This part is the floor and rear wall of an open process tank in a solvent wet bench. Datum: at rim height, midway between the weir and the rear wall.

- The side walls stand 127.5 mm to left and right, the front wall's inner face 192 mm ahead. The rear wall's inner face belongs 150 mm behind, the floor's underside 350 mm down.
- A weir 291 mm high is welded across the floor, its rear face 150 mm ahead. The bath lies behind it, and what spills over runs to the overflow.
- Below the floor, two tubes of 19.05 mm with a 15.8 mm bore meet it on the centre line: overflow 172 mm ahead, drain 130 mm behind.
- Two 12.7 mm spray tubes pass the rear wall, 108 mm to each side and 295 mm down.
- Two gas lines for level sensing open there too, 80 mm right and 112 down, 55 right and 230 down.
- A sound transducer may go underneath.

Bath: stripper at up to 80 °C or alcohol, at most 291 mm deep. Residue must not lodge in corners. 48 a year.

Floor and back come from one blank, so the long rear corner is a bend and not a weld. Its inside radius of 1.9 mm leaves no crevice for residue. I use 316L, which bears stripper and alcohol, laser-cut, folded once and electropolished.

The sheet is 1.9 mm thick. Taking the liquid as water, 291 mm of it presses with 0.0029 MPa. On a floor strip held at both side walls that gives 0.0029 × 255² / (2 × 1.9²) = 26 MPa, which is low for this steel.

The two floor holes are 15.8 mm, the bore of the tubes below. The tubes therefore butt against the underside, and nothing stands up inside to hold back the last liquid. The spray tubes do pass through, so their holes are 12.9 mm, 0.2 mm over the tube. The level lines need only 3 mm holes, because gas alone goes through them. The floor between its holes stays plain for the transducer.

The model, in CadQuery:

```python
"""Tank wrap. Floor and back of a tank."""

import cadquery as cq

TANK_T = 1.9
FIT = 0.2  # round what is welded into an opening
LINE_D = 12.7
STUB_BORE = 15.8
TANK_W = 255
TANK_L = 300
TANK_H = 350
WEIR_BOX = 42
TANK_FRONT, TANK_BACK = -TANK_L / 2 - WEIR_BOX - TANK_T, TANK_L / 2 + TANK_T
SPRAY_X = 108
SPRAY_Z = 55
STUB_Y = (-172, 130)
LEVEL_TAPS = ((80, -112), (55, -230))
TAP_HOLE = 3

inside = (0, TANK_BACK - TANK_T, TANK_T - TANK_H)
outside = (0, TANK_BACK, -TANK_H)

wrap = (
    cq.Workplane("YZ")
    .polyline([
        (TANK_FRONT + TANK_T, -TANK_H),
        (TANK_BACK, -TANK_H),
        (TANK_BACK, 0),
        (TANK_BACK - TANK_T, 0),
        (TANK_BACK - TANK_T, TANK_T - TANK_H),
        (TANK_FRONT + TANK_T, TANK_T - TANK_H),
    ])
    .close()
    .extrude(TANK_W / 2, both=True)
    .edges(cq.selectors.NearestToPointSelector(inside))
    .fillet(TANK_T)
    .edges(cq.selectors.NearestToPointSelector(outside))
    .fillet(2 * TANK_T)
)

floor = cq.Workplane("XY", origin=(0, 0, -TANK_H))
back = cq.Workplane("XZ", origin=(0, TANK_BACK, 0))

result = (
    wrap
    .copyWorkplane(floor)
    .pushPoints([(0, y) for y in STUB_Y])
    .circle(STUB_BORE / 2)
    .cutBlind(TANK_T)
    .copyWorkplane(back)
    .pushPoints([(x, SPRAY_Z - TANK_H) for x in (-SPRAY_X, SPRAY_X)])
    .circle((LINE_D + FIT) / 2)
    .cutBlind(TANK_T)
    .copyWorkplane(back)
    .pushPoints(LEVEL_TAPS)
    .circle(TAP_HOLE / 2)
    .cutBlind(TANK_T)
)
```
